Design the pin that joins the shoulder cylinder's rod to the yoke. Measured from the yoke's middle plane, the rod takes up 8 mm each way and has a 12 mm hole. On each side a plastic collar of 12.15 mm bore supports the pin from 8.25 to 25.5 mm. The steel bosses round the collars run from 13 to 26 mm, with a 15 mm bore. The link's side plates sweep past at 33.5 mm, and are clear of the pin's ends when the cylinder is fully out.

The rod pushes with up to 4.9 kN at relief pressure and turns through about 90 degrees relative to the yoke. The fitters must be able to draw the pin with hand tools when they change the cylinder. Sea water. One per arm, 60 a year.

Room at the ends decides how this pin is held: between boss and side plate there are only 7.5 mm, too little for a nut and its thread. I use a plain pin with a circlip at each end.

It is 11.96 mm in diameter, which gives 0.04 mm in the rod's steel hole and 0.19 mm in the collars, less what pressing them in closes. Each side takes 2.45 kN on about 15 mm of lever, so it bends with some 220 MPa. Bright-drawn 316 at 380 MPa proof carries that. It is turned, then ground where it runs.

The grooves are 11.5 mm in diameter and 1.1 mm wide, for a standard 12 mm circlip. A clip alone wouldn't stop safely on the steel: a standard clip's rim is at most 1.8 mm wide, so it reaches about 15.1 mm over a 15 mm bore, and only the lugs catch the boss. Each clip therefore has a stainless washer of 12 x 18 x 1 mm under it, which reaches 1.5 mm past the bore's edge all round. The grooves start 0.25 mm outside the washers, so the pin is free to turn. At 61 mm long, the pin keeps 2 mm of metal outside each groove and stays 3 mm clear of the side plates.

The part in CadQuery (millimetres):

```python
"""Yoke pin."""

import cadquery as cq

CLOSE = 0.04  # shaft under a metal bore
FLOAT = 0.25  # end float at each thrust face
LEAD = 0.5  # lead-in chamfer
YOKE_W = 52
YOKE_PIN_D = 12
YOKE_PIN_L = 61
CLIP_WASHER_T = 1  # stainless washer 12 x 18 between each boss and its clip
YOKE_CLIP = (11.5, 1.1, 1, 16.5, 2)  # DIN 471 groove and its width, clip thickness; then outside diameter and opening of a plain ring drawn for the clip, not its true outline


def groove(d0, d1, z, width):
    """Ring groove between two diameters, centred on z."""
    return (
        cq.Workplane("XY", origin=(0, 0, z - width / 2))
        .circle(max(d0, d1) / 2)
        .circle(min(d0, d1) / 2)
        .extrude(width)
    )


CLIP_Z = YOKE_W / 2 + CLIP_WASHER_T + FLOAT + YOKE_CLIP[1] / 2

pin = (
    cq.Workplane("XY")
    .cylinder(YOKE_PIN_L, (YOKE_PIN_D - CLOSE) / 2)
    .faces("|Z")
    .edges()
    .chamfer(LEAD)
)
for side in (-1, 1):
    pin = pin.cut(groove(YOKE_CLIP[0], YOKE_PIN_D, side * CLIP_Z, YOKE_CLIP[1]))

result = pin
```
